An encoder rides on the end of a motor's shaft and must be kept from turning, without being forced sideways or along the axis. Design the link between it and the motor's bracket.

From the shaft's axis, the encoder offers two M2.5 threads at ±12.5 mm on X, in a flat face on the rear side of the link. The bracket has two M2.5 threads at ±30.5 mm on Y, in flat mounts on the front side. Both faces are parallel and meet the link directly. A 71 mm circle is free round the axis, and a 10 mm shaft passes through the middle.

The shaft moves about 0.1 mm lengthwise as it warms and runs out by 0.02 mm. Any rotation of the encoder is a position error. At assembly the encoder's angle must be adjustable by a degree each way. The place reaches 95 °C. Quantity: 50,000 a year.

One flat stamping does the whole job: a ring with two tabs inward to the encoder and two outward to the bracket, a quarter turn apart. Lengthwise movement bends the four arcs between the tabs.

The ring is 48 mm outside and 44 mm inside, so each arc is 2 mm wide, in 0.3 mm strip. Bending stiffness in the plane exceeds that across it by (2 / 0.3)², or 44 times. The link is therefore soft along the shaft and stiff against rotation. Sideways, 0.02 mm of runout costs an estimated 20 N, to be tested. Type 301 spring strip stays elastic and needs no plating.

The inner holes are plain, 2.9 mm across. The outer ones are slots with 1.2 mm of travel round the axis: 0.6 / 30.5 gives 1.1° each way. Fillets of 1.5 mm where tabs meet the ring ease the stress where the arcs bend. The outer tabs end at radius 34, inside the free circle.

CAD program (build123d, mm):

```python
"""Leaf spring."""

import math
from build123d import *

CLEARANCE = {2: 2.4, 2.5: 2.9, 3: 3.4, 4: 4.5}
POST_PCD = 61
LEAF_T, LEAF_D, LEAF_BORE, TAB_W, ZERO_PLAY = 0.3, 48, 44, 7, 1.2
HUB_PCD = 25
POSTS = [(POST_PCD / 2, 0), (-POST_PCD / 2, 0)]
HUB_SCREWS = [(HUB_PCD / 2, 0), (-HUB_PCD / 2, 0)]


def drilled(places, d, z0, z1):
    """Holes along Z from z0 to z1, in the part that is being built."""
    with Locations(*[(x, y, (z0 + z1) / 2) for x, y in places]):
        Cylinder(d / 2, abs(z1 - z0), mode=Mode.SUBTRACT)


def leaf_outline():
    """A narrow ring that follows the shaft along and across the axis: two tabs inward to the encoder, two outward to the mounts."""
    with BuildSketch() as window:
        Circle(LEAF_BORE / 2)
        with PolarLocations((HUB_PCD + LEAF_BORE) / 4, 2):
            SlotCenterToCenter((LEAF_BORE - HUB_PCD) / 2, TAB_W - 1, mode=Mode.SUBTRACT)
    with BuildSketch() as outline:
        Circle(LEAF_D / 2)
        SlotCenterToCenter(POST_PCD, TAB_W, rotation=90)
        add(window.sketch, mode=Mode.SUBTRACT)
        inner = lambda v: min(abs(math.hypot(v.X, v.Y) - d / 2) for d in (LEAF_D, LEAF_BORE)) < 0.01 and min(abs(v.X), abs(v.Y)) > 1
        fillet([v for v in outline.vertices() if inner(v)], 1.5)
    return outline.sketch


with BuildPart() as leaf:
    extrude(leaf_outline(), LEAF_T)
    drilled(HUB_SCREWS, CLEARANCE[2.5], 0, LEAF_T)
    with BuildSketch():
        with Locations(*[(y, x) for x, y in POSTS]):
            SlotCenterToCenter(ZERO_PLAY, CLEARANCE[2.5])
    extrude(amount=LEAF_T, mode=Mode.SUBTRACT)

result = leaf.part
```
